Connector face of an RF matching box; x, z in mm from the case's lower left corner, seen from outside.
- Jacks: 7-16 (274, 30); SHV (303, 151); MIL-DTL-5015 shell 18 (434.5, 140.5); nine-way D-subs (431.5, 68/88.5); 25-way (381.5, 29).
- Breaker, 28 x 42 mm (385, 141); slide switch (434.5, 29); reset access (387.5, 66); earth stud (434.5, 110); earth straps (48.5, 21/128).
- Plug guard: M4 (307/329, 79); 4 mm pin (266, 79).
- Base, z 6: M4 from above, x 60/165/335/445, 13 mm behind. Cover, z 176: M3, x 40/145/250/302.5/355/407.5/460, 8 mm behind.
- Left wall, inner face x 2.5: M3, z 30/91/152, 8 mm behind; up to 200 N. Right wall's flange, behind: M4 (478, 24.5/101.5/164).
- Inner walls: M3 (91.5/237, 87.5/158), (237, 17), (86, 50/125); M4 (91.5, 17), (295.5, 24). Boards: M3 (359.5/403, 48.5), (340, 80), (323/345, 155.5).
- No 12 mm finger may enter. 5 to 40 °C; 300 yearly.

Nearly everything the tool connects to meets this face, so it is mostly a pattern of accurate openings. A laser cuts the connector openings in one setting in 2.5 mm 5052 aluminium, which then folds at an inside radius of one thickness. The ten 4.2 mm holes for clinch nuts in the top and left flanges start only 0.9 mm from the bend, where folding would pull them out of round, so they are drilled after it. A conductive coat keeps the seams earthed.

Flanges 20 mm deep run along top, bottom and left. They take the cover, base and left wall, and stiffen the sheet against the 200 N from that wall. The right edge stays flat, because the right wall brings its own flange and this panel simply lies over it.

The foot screws come from above, so the top flange has an 8 mm hole over each one; a 7 mm M4 cap head passes through.

The guard's 4 mm pin gets a 6 mm hole, 1 mm free all round, so it enters without rubbing. Reset access is a 7 mm hole, too small for the 12 mm finger. Connectors and controls fill the larger openings.

The part in CadQuery (millimetres):

```python
"""Front panel."""

import math
import cadquery as cq

W, H = 500, 178
BASE_T, COVER_T, WALL = 6, 2, 2.5
TOP = H - COVER_T
WALL_H, MID = TOP - BASE_T, (TOP + BASE_T) / 2
BEND, FLANGE = 2 * WALL, 20  # outside radius and depth of the walls' flanges
EDGE, INSET = 8, 13  # screw lines, from a wall's outer face
COLUMNS = [W / 2 + 105 * k for k in range(-2, 3)]
LEVELS = (17, 87.5, 158)  # screws of the inner walls
RIB_X, SENSOR_X, HOOD_X = 104.5, 250, 308.5  # outer faces of the inner walls
CLEAR = {2.5: 2.9, 3: 3.4, 4: 4.5}
CLINCH = {3: 4.2, 4: 5.4}  # holes for clinch nuts and standoffs
ACCESS_D = 8  # passes screw and driver through a top flange to the foot below
RF_IN, HV_IN, BREAKER, MAINS_IN, EARTH = (274, 30), (303, 151), (385, 141), (434.5, 140.5), (434.5, 110)
SERIAL, PENDANT, TOOL_PORT, MODE, RESET = (431.5, 88.5), (431.5, 68), (381.5, 29), (434.5, 29), (387.5, 66)
DE9, DB25, DSUB_H = 25, 47, 7.9  # IEC 60807-3: between the jack posts, height of a socket's shell
BREAKER_W = 28
BREAKER_H = 42
GUARD_LINE = 79
CONTROL_HOLES = [(359.5, 48.5), (403, 48.5), (340, 80)]
FILTER_HOLES = [(323, 155.5), (345, 155.5)]
EAST = 0
NORTH = 90
SOUTH = 270

# The panel lies on its outer face; these planes take the case's coordinates.
FRONT = cq.Plane(origin=((W + WALL) / 2, -MID, 0), xDir=(-1, 0, 0), normal=(0, 0, -1))  # x, z
TOP_FLANGE = cq.Plane(origin=((W + WALL) / 2, WALL_H / 2, 0), xDir=(-1, 0, 0), normal=(0, 1, 0))  # x, y
FOOT_FLANGE = cq.Plane(origin=((W + WALL) / 2, WALL - WALL_H / 2, 0), xDir=(-1, 0, 0), normal=(0, 1, 0))  # x, y
LEFT_FLANGE = cq.Plane(origin=((W - WALL) / 2, 0, 0), xDir=(0, 1, 0), normal=(1, 0, 0))  # z from the middle, y


def grid(dx, dy=0):
    return [(x, y) for x in (-dx / 2, dx / 2) for y in sorted({-dy / 2, dy / 2})]


def spread(at, points):
    return [(at[0] + x, at[1] + y) for x, y in points]


GUARD_PIN = (266, GUARD_LINE)
PORTS = [(SERIAL, DE9), (PENDANT, DE9), (TOOL_PORT, DB25)]
COVER_SEATS = [(x, EDGE) for x in COLUMNS + [302.5, 407.5]]
FOOT_COLUMNS = (60, 165, 335, 445)  # clear of the cover's nuts
FOOT_SEATS = [(x, INSET) for x in FOOT_COLUMNS]
LEFT_SEATS = [(dz, EDGE) for dz in (-61, 0, 61)]
RIGHT_SEATS = [(478, z) for z in (24.5, 101.5, 164)]
RIB_SEATS = [(RIB_X - INSET, z) for z in LEVELS[1:]] + [(86, z) for z in (50, 125)]
BOND_SEATS = [(RIB_X - INSET, LEVELS[0])]
THUMB_SEATS = [(48.5, z) for z in (21, 128)]  # the knurled screws take the tool's earth straps
SENSOR_SEATS = [(SENSOR_X - INSET, z) for z in LEVELS]
HOOD_SEATS = [(HOOD_X - INSET, 24)]
GUARD_SEATS = [(x, GUARD_LINE) for x in (307, 329)]
RF_SEATS, HV_SEATS = spread(RF_IN, grid(24.7, 24.7)), spread(HV_IN, grid(12.7, 12.7))
MAINS_SEATS, MODE_SEATS = spread(MAINS_IN, grid(27, 27)), spread(MODE, grid(28))
JACK_SEATS = [seat for port, span in PORTS for seat in spread(port, grid(span))]


def holes(body, plane, points, d):
    return body.copyWorkplane(cq.Workplane(plane)).pushPoints(points).hole(d, BEND)


def sunk(body, points, m):
    """For ISO 10642 heads."""
    head = math.ceil(22.4 * m) / 20
    return (
        body.copyWorkplane(cq.Workplane(FRONT))
        .pushPoints(points)
        .cskHole(CLEAR[m], 2 * head, 90, BEND)
    )


def flange(side, across, length, depth, t):
    """A square bend of inside radius t that leaves the sheet along x and rises along z."""
    c = math.sqrt(0.5)
    return (
        cq.Workplane("XZ")
        .moveTo(0, 0)
        .threePointArc((2 * t * c, 2 * t * (1 - c)), (2 * t, 2 * t))
        .lineTo(2 * t, depth)
        .lineTo(t, depth)
        .lineTo(t, 2 * t)
        .threePointArc((t * c, 2 * t - t * c), (0, t))
        .close()
        .extrude(length / 2, both=True)
        .translate((across / 2 - BEND, 0, 0))
        .rotate((0, 0, 0), (0, 0, 1), side)
    )


def dee(at, span, grow):
    """The outline of a D-sub socket's shell, grown all round."""
    outline = (
        cq.Sketch()
        .trapezoid(span - 8 + 2.4 * grow, DSUB_H + 2 * grow, 80, angle=180)
        .vertices()
        .fillet(2 + grow)
    )
    place = cq.Location(cq.Vector(at[0], at[1], 0))
    return cq.Workplane(FRONT).placeSketch(outline.moved(place)).extrude(-WALL)


# The sheet runs flat to its edge on the right, and is bent on the other sides
panel_w = W - WALL
body = (
    cq.Workplane("XY")
    .box(panel_w - BEND, WALL_H - 2 * BEND, WALL, centered=(True, True, False))
    .translate((-BEND / 2, 0, 0))
)
for side, across, length in (
    (NORTH, WALL_H, panel_w - 2 * BEND),
    (SOUTH, WALL_H, panel_w - 2 * BEND),
    (EAST, panel_w, WALL_H - 2 * BEND),
):
    body = body.union(flange(side, across, length, FLANGE, WALL))

body = holes(body, TOP_FLANGE, COVER_SEATS, CLINCH[3])
body = holes(body, LEFT_FLANGE, LEFT_SEATS, CLINCH[3])
body = holes(body, FOOT_FLANGE, FOOT_SEATS, CLEAR[4])
body = holes(body, TOP_FLANGE, FOOT_SEATS, ACCESS_D)

body = sunk(body, RIB_SEATS + SENSOR_SEATS + CONTROL_HOLES[2:], 3)
body = holes(body, FRONT, HV_SEATS + MODE_SEATS, CLEAR[2.5])
body = holes(body, FRONT, JACK_SEATS + CONTROL_HOLES[:2], CLEAR[3])
body = holes(body, FRONT, RIGHT_SEATS + BOND_SEATS + HOOD_SEATS, CLEAR[4])
body = holes(body, FRONT, RF_SEATS + MAINS_SEATS + FILTER_HOLES, CLINCH[3])
body = holes(body, FRONT, GUARD_SEATS + THUMB_SEATS, CLINCH[4])
body = holes(body, FRONT, [GUARD_PIN], 6)
for at, d in ((RF_IN, 16.5), (HV_IN, 11.5), (MAINS_IN, 26), (EARTH, 4), (RESET, 7)):
    body = holes(body, FRONT, [at], d)
for at, w, h in ((BREAKER, BREAKER_W + 0.3, BREAKER_H + 0.3), (MODE, 14, 8)):
    body = body.cut(cq.Workplane(FRONT).moveTo(*at).rect(w, h).extrude(-WALL))
for port, span in PORTS:
    body = body.cut(dee(port, span, 1.2))

result = body
```
